Close the underside of a tilting cradle that has a motor and a current-carrying brush inside. Datum: the middle of the cradle's lower edge plane, x along the tilt axis.

The cradle's two end plates are 24 mm thick and 270 mm wide, with outer faces at x = ±218. Their lower edges have M5 threads at x = ±201, y = −100, 0 and 100. The motor, 100 mm across at its tail, is centred at x = −125 and hangs 17 mm below the datum plane; cables pass near it and need some room. The brush, 110 mm across, is at the centre, well above; it gives off about 100 W and sheds carbon dust.

The part swings ±90° with the cradle, amid weld spatter, and comes off for every brush change. 120 a year.

A shallow folded box gives the motor its room and is stiff enough in thin sheet: DC01, 1.52 mm, laser-cut, folded and powder coated.

It is 48 mm deep, which leaves about 29 mm under the motor's tail for cables and air. The box is 362 mm long, so its end walls stand 13 mm inside the end plates' inner faces, and flanges turn outward to ±218 mm to lie on the plates' lower edges. Six screws from below hold it; the 6.5 mm holes take up folding errors. The box is as wide as the end plates.

The corners close to a 0.2 mm gap above small reliefs, so they need no welding.

Dust leaves through the floor, and so does heat when the cradle is tilted. Two rows of twelve slots, 80 × 6 mm, give about 113 cm² of opening under the brush and the near side of the motor. With the cradle level they face down, away from falling spatter, but warm air then stays above them, and the brush's heat has to leave mostly through the cradle's steel. The air beside the motor must therefore be measured at full welding current with the cradle level; if it passes 40 °C, the usual limit for a servo motor, the cradle needs outlets higher up as well, hooded against spatter. At full tilt the floor's slots face sideways, which I accept for the cooling.

The part in FreeCAD (millimetres):

```python
"""Bottom pan. Its origin lies in the floor's outer face, 48 mm below the cradle's lower edge plane."""

import FreeCAD as App
import Part
from FreeCAD import Vector

gauge_16 = 1.52
bend_r, cover_hole = 1.6, 6.5
cradle_l = 436
cradle_w = 270
bottom_pan = dict(length=362, width=cradle_w, depth=48, holes=(-100, 0, 100))
pan_screw_x, pan_gap = 201, 0.2
vent_l, vent_w, vent_pitch, vent_rows = 80, 6, (16, 100), (12, 2)  # slots under the brush and the table motor


def pocket(diameter, depth, top):
    return Part.makeCylinder(diameter / 2, depth, top - Vector(0, 0, depth))


def bent_section(midline, normal):
    """The section of cover sheet that is folded along a midline."""
    t = gauge_16 / 2
    runs = [(b - a).normalize() for a, b in zip(midline, midline[1:])]
    sides, starts, ends = [], [], []
    for side in (-1, 1):
        edges = []
        offsets = [normal.cross(run) * (side * t) for run in runs]
        point = midline[0] + offsets[0]
        starts.append(point)
        for i, corner in enumerate(midline[1:-1]):
            before, after = runs[i], runs[i + 1]
            centre = corner + (after - before) * (bend_r + t)
            # the side that faces the bend's centre has the inner radius
            radius = bend_r if offsets[i].dot(after) > 0 else bend_r + gauge_16
            first = centre - after * radius
            middle = centre + (before - after).normalize() * radius
            last = centre + before * radius
            edges.append(Part.LineSegment(point, first).toShape())
            edges.append(Part.Arc(first, middle, last).toShape())
            point = last
        end = midline[-1] + offsets[-1]
        edges.append(Part.LineSegment(point, end).toShape())
        ends.append(end)
        sides.append(edges)
    start_edge = Part.LineSegment(*starts).toShape()
    end_edge = Part.LineSegment(*ends).toShape()
    return Part.Face(Part.Wire(sides[0] + [end_edge] + sides[1][::-1] + [start_edge]))


def pan_midlines(pan):
    """The middle of the sheet along the pan (flange to flange) and across it; the outer face lies at z = 0."""
    t, x, y, z = gauge_16 / 2, pan["length"] / 2, pan["width"] / 2, pan["depth"]
    along = [(-cradle_l / 2, z - t), (t - x, z - t), (t - x, t), (x - t, t), (x - t, z - t), (cradle_l / 2, z - t)]
    across = [(t - y, z), (t - y, t), (y - t, t), (y - t, z)]
    return [Vector(u, 0, v) for u, v in along], [Vector(0, u, v) for u, v in across]


pan_corner = bend_r + gauge_16
pan_relief = pan_corner + gauge_16


def pan_shell(pan):
    """A shallow box with two flanges; its corners are closed above a relief."""
    along, across = pan_midlines(pan)
    x, y, z = pan["length"] / 2, pan["width"] / 2, pan["depth"]

    section = bent_section(along, Vector(0, 1, 0)).translated(Vector(0, -y, 0))
    shell = section.extrude(Vector(0, 2 * y, 0))
    shell = shell.cut([
        Part.makeBox(2 * x, pan_corner, pan_relief, Vector(-x, y0, 0))
        for y0 in (-y, y - pan_corner)
    ])

    section = bent_section(across, Vector(1, 0, 0)).translated(Vector(pan_corner - x, 0, 0))
    walls = [section.extrude(Vector(2 * (x - pan_corner), 0, 0))]
    wall_x = x - gauge_16 - pan_gap
    for y0 in (-y, y - gauge_16):
        walls.append(Part.makeBox(2 * wall_x, gauge_16, z - pan_relief, Vector(-wall_x, y0, pan_relief)))
    shell = shell.fuse(walls).removeSplitter()

    return shell.cut([
        pocket(cover_hole, gauge_16, Vector(side * pan_screw_x, hole_y, z))
        for side in (-1, 1) for hole_y in pan["holes"]
    ])


def pan_vents():
    r, h = vent_w / 2, (vent_l - vent_w) / 2
    slot = Part.Face(Part.Wire([
        Part.LineSegment(Vector(r, -h, 0), Vector(r, h, 0)).toShape(),
        Part.Arc(Vector(r, h, 0), Vector(0, h + r, 0), Vector(-r, h, 0)).toShape(),
        Part.LineSegment(Vector(-r, h, 0), Vector(-r, -h, 0)).toShape(),
        Part.Arc(Vector(-r, -h, 0), Vector(0, -h - r, 0), Vector(r, -h, 0)).toShape(),
    ])).extrude(Vector(0, 0, gauge_16))
    return [
        slot.translated(Vector(
            (i - (vent_rows[0] - 1) / 2) * vent_pitch[0],
            (j - (vent_rows[1] - 1) / 2) * vent_pitch[1],
            0,
        ))
        for i in range(vent_rows[0]) for j in range(vent_rows[1])
    ]


result = pan_shell(bottom_pan).cut(pan_vents())
Part.show(result)
```
